An aluminium lug, 26 mm high with a 12 mm hole, turns by hand on a hardened steel pin of 9.96 mm between two fixed cheeks that are 28 mm apart. The lug needs a bearing at each end of its hole, to carry 7 kN across the pin at proof load and to keep the lug from rubbing on the cheeks. The joint is outdoors, gets little grease, and the yearly need is 1,600 bearings.

Slow turning, high load and poor greasing suit phosphor bronze, turned from bar. Two bushes share 7 kN over 10 mm of diameter and 10 mm of length each: 7,000/200 = 35 MPa.

The flange is 17 mm across and 0.9 mm thick. The lug leaves 1 mm to each cheek, so 0.1 mm of play remains a side, and bronze rather than aluminium does the rubbing. The body is 12.04 mm in the 12 mm hole, a press fit, with a tapered nose to start it straight. Pressing closes the bore a little, so both bushes are reamed in line afterwards. At 10 mm long they leave 6 mm free between them in the lug.

The model, in CadQuery:

```python
"""Hinge bush."""

import cadquery as cq

HINGE_BUSH_PROFILE = [(5, 0.9), (8.5, 0.9), (8.5, 0), (6.02, 0), (6.02, -9.5), (5.7, -10), (5, -10)]


def turned(profile):
    """A (radius, z) profile, revolved about z."""
    return cq.Workplane("XZ").polyline(profile).close().revolve(360, (0, 0), (0, 1))


def make_hinge_bush():
    """Both bushes of a lug are reamed once more, in line, after pressing."""
    return turned(HINGE_BUSH_PROFILE)


result = make_hinge_bush()
```
